- Lengthways member on each side of a robot's steel chassis. It ties two side plates together and carries the upper body.
- Yearly need: 200.
- Side plates: 50 mm apart, upright, welded to its flanks. The inner one's top edge is 580 mm long.
- On top: a flat deck, held by three M6 screws on the rail's centre line, at the middle and 255 mm to each side. The screws go in from above.
- Wheel dampers are bolted between the plates, their centres 46 mm below the deck. Each eye is 21 mm across.
- Load: 250 N of body weight, and up to 290 N more, up or down, when someone leans on the robot.
- Damp and road salt.

The 50 mm gap between the plates sets the width, so I take a standard 50 × 30 × 3 mm tube laid flat. At 30 mm high it leaves more than 5 mm above the damper eyes.

Suppose the rail carried everything alone between its ends: 540 N in the middle of 560 mm gives 76 N·m. At the screw hole that is about 23 MPa, a small part of S235's 235 MPa. In fact the welded plates hold it along most of its length.

It is sawn to 560 mm and drilled, then welded and coated with the chassis. Three 9 mm holes go through the upper wall only, for flush M6 rivet nuts. A 3 mm wall is too thin for a good M6 thread, and a loose nut could not be held inside a closed tube. The end holes lie 25 mm from the sawn ends.

The part in CadQuery (millimetres):

```python
"""Rail, drawn along z from its middle, with its top toward +y."""

import cadquery as cq

MIDDLE = 25
ARM_X = 199
RAIL = (50, 30, 3)
RAIL_LONG = 560
DECK_SCREWS = [(x, y) for x in (-ARM_X, ARM_X) for y in (-230, 25, 280)]

RAIL_NUTS = [y - MIDDLE for x, y in DECK_SCREWS if x > 0]


def box_tube(width, height, wall, length):
    outside = cq.Workplane("XY").box(width, height, length).edges("|Z").fillet(1.5 * wall)
    inside = (
        cq.Workplane("XY")
        .box(width - 2 * wall, height - 2 * wall, length)
        .edges("|Z")
        .fillet(wall / 2)
    )
    return outside.cut(inside)


nut_holes = (
    cq.Workplane("XZ", origin=(0, RAIL[1] / 2, 0))
    .pushPoints([(0, z) for z in RAIL_NUTS])
    .circle(9 / 2)
    .extrude(RAIL[1] / 2 - 5)
)

result = box_tube(*RAIL, RAIL_LONG).cut(nut_holes)
```
